The cables of a robot rise through the middle of its turntable, out of a fixed tube of 48 mm outside diameter that ends 1 mm below the deck. This part closes that opening against spatter and dust, and holds the cable gland. It turns with the deck; the tube doesn't.

Take the deck as z = 0 and the turning axis as centre. The deck has a 62 mm bore, free to 6 mm depth, with a lip seal below. Two M5 threads lie at radius 40, at +75° and −75°. A motor, 157 mm high and 110 wide, has its flat side 32 mm from the axis, facing it squarely at 140°. The gland is M25x1.5, on the axis, with its seat at z 100. Its thread is 8 mm long, and the wires below it need a clear 40 mm bore. Yearly need: 400.

A tall, hollow cap with two ears is simple to cast and would waste most of a solid bar. At 400 a year I choose a sand casting in A356, then turn the fits, mill the flat beside the motor and drill the holes.

A 61.9 mm spigot, 5.7 mm long, enters the deck bore and stays above the lip seal. It carries a groove for an O-ring of 2 mm cord. Its mouth is bored to 52 mm, so the fixed 48 mm tube has 2 mm all round while the hood turns.

The cored inside narrows upward to about 45 mm, which leaves the wires their 40 mm and gives the core draft. Walls are about 5.5 mm. The top is 10 mm thick, so the gland's 8 mm thread engages fully. Two ears, 8 mm thick, take the M5 screws. The rim would run into the motor, so it has a flat 31 mm from the axis. Left as cast, with its draft, the flat would stand 31.3 mm out at the deck, only 0.7 mm from the motor, and a sand casting can vary by more than that. So the rim is cast round, which leaves stock all along the flat, and whatever stands beyond 31 mm from the axis is milled off, down to the deck face. That leaves the motor 1 mm.

The part in FreeCAD (millimetres):

```python
"""Waist hood."""

import math
import FreeCAD as App
import Part
from FreeCAD import Vector


def polar(radius, angle):
    return radius * math.cos(math.radians(angle)), radius * math.sin(math.radians(angle))


def box_of(u0, u1, v0, v1, radius=0):
    return [(u0, v0, radius), (u1, v0, radius), (u1, v1, radius), (u0, v1, radius)]


CLEARANCE = {5: 5.5}
LEAD_IN = 0.5
DRAFT = 1.5
CORD_GROOVE = (2.8, 1.6)
GLAND_THREAD = (25, 8)
WAIST_SEAL = (48, 62, 7)
WAIST_MOTOR_ANGLE = 140
WAIST_HOOD_SKIN = [(0, -8), (32.5, -8), (33, -2), (35, -2), (34.5, 10), (29.5, 10, 2), (27.6, 102, 6), (0, 102)]
WAIST_HOOD_ROOM = [(0, -30), (24.6, -30), (22.4, 90, 6), (0, 90)]
HOOD_EAR, HOOD_EAR_ANGLES = (20, 48, -8, 8, 7), (-75, 75)
HOOD_FLAT = (31, 50, -20, 20)  # the flat is milled, to clear the waist motor
HOOD_SPIGOT, HOOD_RING_DOWN, HOOD_COLLAR_D, HOOD_TOP = (WAIST_SEAL[1] - 0.1, 5.7), 2.8, 64, 100
HOOD_MOUTH = (52, 3)  # diameter, floor
HOOD_SCREW_SIZE, HOOD_SCREW_GRIP = 5, 8
HOOD_SCREW_SPOTS = [polar(40, angle) for angle in HOOD_EAR_ANGLES]
ORIGIN, X_DIR, Z_DIR = Vector(0, 0, 0), Vector(1, 0, 0), Vector(0, 0, 1)


def corners(points):
    """Each corner as one point, or as start, middle and end of the arc that rounds it."""
    turns = []
    for before, corner, after in zip(points[-1:] + points, points, points[1:] + points):
        at, radius = Vector(corner[0], corner[1], 0), sum(corner[2:])
        if not radius:
            turns.append([at])
            continue
        a = (Vector(before[0], before[1], 0) - at).normalize()
        b = (Vector(after[0], after[1], 0) - at).normalize()
        half = a.getAngle(b) / 2
        reach = radius / math.tan(half)
        middle = (a + b).normalize() * (radius / math.sin(half) - radius)
        turns.append([at + a * reach, at + middle, at + b * reach])
    return turns


def outline(points):
    """A wire through corners (u, v); a third number rounds that corner."""
    turns = corners(points)
    edges = []
    for before, turn in zip(turns[-1:] + turns, turns):
        if (turn[0] - before[-1]).Length > 1e-6:
            edges.append(Part.LineSegment(before[-1], turn[0]).toShape())
        if len(turn) == 3:
            edges.append(Part.Arc(*turn).toShape())
    return Part.Wire(edges)


def pad(box, start, end):
    """A drafted block that narrows from start to end."""
    u0, u1, v0, v1, radius = box
    inset = abs(end - start) * math.tan(math.radians(DRAFT))
    wide = outline(box_of(u0, u1, v0, v1, radius))
    narrow = outline(box_of(u0 + inset, u1 - inset, v0 + inset, v1 - inset, radius - inset))
    wide.translate(Vector(0, 0, start))
    narrow.translate(Vector(0, 0, end))
    return Part.makeLoft([wide, narrow], True, True)


def ring(profile):
    """Revolves (radius, level) corners about the z axis."""
    wire = outline(profile)
    wire.rotate(ORIGIN, X_DIR, 90)
    return Part.Face(wire).revolve(ORIGIN, Z_DIR, 360)


def waist_hood_skin():
    skin = ring(WAIST_HOOD_SKIN)
    (_, under), (_, over) = WAIST_HOOD_SKIN[3:5]
    for angle in HOOD_EAR_ANGLES:
        ear = pad(HOOD_EAR, under, over)
        ear.rotate(ORIGIN, Z_DIR, angle)
        skin = skin.fuse(ear)
    return skin.removeSplitter()


def ring_groove(bore, z):
    return ring(box_of(bore / 2 - CORD_GROOVE[1], bore, z - CORD_GROOVE[0] / 2, z + CORD_GROOVE[0] / 2))


spigot, end, out = HOOD_SPIGOT[0] / 2, -HOOD_SPIGOT[1], HOOD_EAR[1] + 2
hood = waist_hood_skin()
hood = hood.cut(ring(WAIST_HOOD_ROOM))
hood = hood.common(ring([(0, end), (spigot - LEAD_IN, end), (spigot, end + LEAD_IN), (spigot, 0), (out, 0), (out, HOOD_SCREW_GRIP),
                         (HOOD_COLLAR_D / 2, HOOD_SCREW_GRIP), (HOOD_COLLAR_D / 2, HOOD_TOP), (0, HOOD_TOP)]))

# milled square, from the deck face to over the rim
u0, u1, v0, v1 = HOOD_FLAT
flat = Part.makeBox(u1 - u0, v1 - v0, WAIST_HOOD_SKIN[4][1] + 3, Vector(u0, v0, 0))
flat.rotate(ORIGIN, Z_DIR, WAIST_MOTOR_ANGLE)
hood = hood.cut(flat)

hood = hood.cut(ring_groove(WAIST_SEAL[1], -HOOD_RING_DOWN))

mouth, floor = HOOD_MOUTH[0] / 2, HOOD_MOUTH[1]
hood = hood.cut(ring([(0, end), (mouth + LEAD_IN, end), (mouth, end + LEAD_IN), (mouth, floor), (0, floor)]))

for x, y in HOOD_SCREW_SPOTS:
    hood = hood.cut(Part.makeCylinder(CLEARANCE[HOOD_SCREW_SIZE] / 2, HOOD_SCREW_GRIP, Vector(x, y, 0)))

room_top = WAIST_HOOD_ROOM[-1][1]
hood = hood.cut(Part.makeCylinder(GLAND_THREAD[0] / 2, HOOD_TOP - room_top, Vector(0, 0, room_top)))

result = hood.removeSplitter()
Part.show(result)
```
